- Holds the stator of an outer-rotor wheel motor on its fixed axle and leads its heat away.
- Datum: the face of the axle's 24 mm collar; outboard is positive.
- Axle seat: 20.04 mm, from 0 to 25 mm, with a 6 x 6 x 14 key centred at 8.5 mm.
- Stator: steel, bore 66 mm, from -16 to 14 mm. Coil heads stand on both its ends, outside a radius of 38.5 mm.
- Phase leads cross the stator's inboard edge on their way to the axle.
- A ring-shaped circuit board, 28 mm inside and 76 outside, sits outboard at 17.5 mm on three M3 screws at a radius of 28 mm, with a 0.5 mm nylon washer under it at each. Its cables must reach the inboard side.
- Torque: 18 N m at peak.
- 240 a year.

Heat and grip point to aluminium. The stator is shrunk onto a 66.09 mm seat, 0.09 mm over its bore. As the motor warms, 6061 grows more than the steel round it, so this fit tightens. It needs little: 18 N m at a radius of 33 mm is 545 N of friction. On the axle the effect is reversed and the fit eases, so there the key carries the torque.

The piece is turned, both seats in one chucking, so that the air gap stays even. A 17 mm thick disc carries the bore, and a thin rim reaches inboard under the stator. The rim stops 4 mm short of the stator's end, where the phase leads cross. A flange of 72 mm stops the stator outboard and stays clear of the coils.

Three 14 mm windows let the board's cables through. Between them are the M3 threads, 8 mm deep.

The part in FreeCAD (millimetres):

```python
"""Stator carrier. z points outboard; the face of the axle's collar, the brief's datum, is at z = -8."""

import math
import FreeCAD as App
import Part
from FreeCAD import Vector

SHRINK = 0.09
STACK = (-24, 6)  # the motor's laminations
STATOR_BORE_R = 33
CARRIER_Z, CARRIER_BORE, CARRIER_WINDOW_R, CARRIER_WINDOW_D = (-8, 9), 20, 20, 14
CARRIER_LIP = STACK[0] + 4  # the motor's leads pass over it
SMALL_KEY = (6, 6, 14, 3.5)
HALL_BOLT_R = 28
HALL_THREAD = 8
CARRIER = [(29, CARRIER_LIP, -0.5), (STATOR_BORE_R + SHRINK / 2, CARRIER_LIP, -0.5), (STATOR_BORE_R + SHRINK / 2, STACK[1]), (36, STACK[1]), (36, CARRIER_Z[1], -0.5), (CARRIER_BORE / 2, CARRIER_Z[1], -0.5),
           (CARRIER_BORE / 2, CARRIER_Z[0], -0.8), (29, CARRIER_Z[0])]
PITCH = {3: 0.5, 4: 0.7, 5: 0.8, 6: 1, 8: 1.25}
TAP_DRILL = {3: 2.5, 4: 3.3, 5: 4.2, 6: 5, 8: 6.8}


def polar(r, angle):
    return r * math.cos(math.radians(angle)), r * math.sin(math.radians(angle))


def ring(r, count, first=0):
    return [polar(r, first + 360 * k / count) for k in range(count)]


def eased(corners):
    """The points of an outline with corners (r, z); a negative third number chamfers the corner."""
    points, path = [Vector(c[0], 0, c[1]) for c in corners], []
    for k, corner in enumerate(corners):
        here = points[k]
        if len(corner) > 2:
            cut = -corner[2]
            back = (points[k - 1] - here).normalize()
            on = (points[(k + 1) % len(points)] - here).normalize()
            path += [here + back * cut, here + on * cut]
        else:
            path.append(here)
    return path


def section(corners):
    """The half section (r, z) of a piece that is round about z."""
    path = eased(corners)
    return Part.Face(Part.makePolygon(path + [path[0]]))


def holes(shape, z, spots, d, depth):
    for x, y in spots:
        shape = shape.cut(Part.makeCylinder(d / 2, depth, Vector(x, y, z - depth)))
    return shape


def pilot_depth(m, depth):
    return depth + 3 * PITCH[m]


def tapped(shape, z, spots, m, depth):
    """Blind threads, drilled three pitches deeper."""
    shape = holes(shape, z, spots, m, depth)
    return holes(shape, z, spots, TAP_DRILL[m], pilot_depth(m, depth))


def keyway(bore, key):
    """How far a hub's keyway reaches from the axis (DIN 6885)."""
    return bore / 2 + key[1] - key[3] + 0.3


HALL_BOLTS = ring(HALL_BOLT_R, 3, 0)
CARRIER_WINDOWS = ring(CARRIER_WINDOW_R, 3, 60)

height = CARRIER_Z[1] - CARRIER_Z[0]
carrier = section(CARRIER).revolve(Vector(0, 0, 0), Vector(0, 0, 1), 360)
carrier = carrier.cut(Part.makeBox(keyway(CARRIER_BORE, SMALL_KEY), SMALL_KEY[0], height, Vector(0, -SMALL_KEY[0] / 2, CARRIER_Z[0])))
carrier = holes(carrier, CARRIER_Z[1], CARRIER_WINDOWS, CARRIER_WINDOW_D, height)
carrier = tapped(carrier, CARRIER_Z[1], HALL_BOLTS, 3, HALL_THREAD)

result = carrier.removeSplitter()
Part.show(result)
```
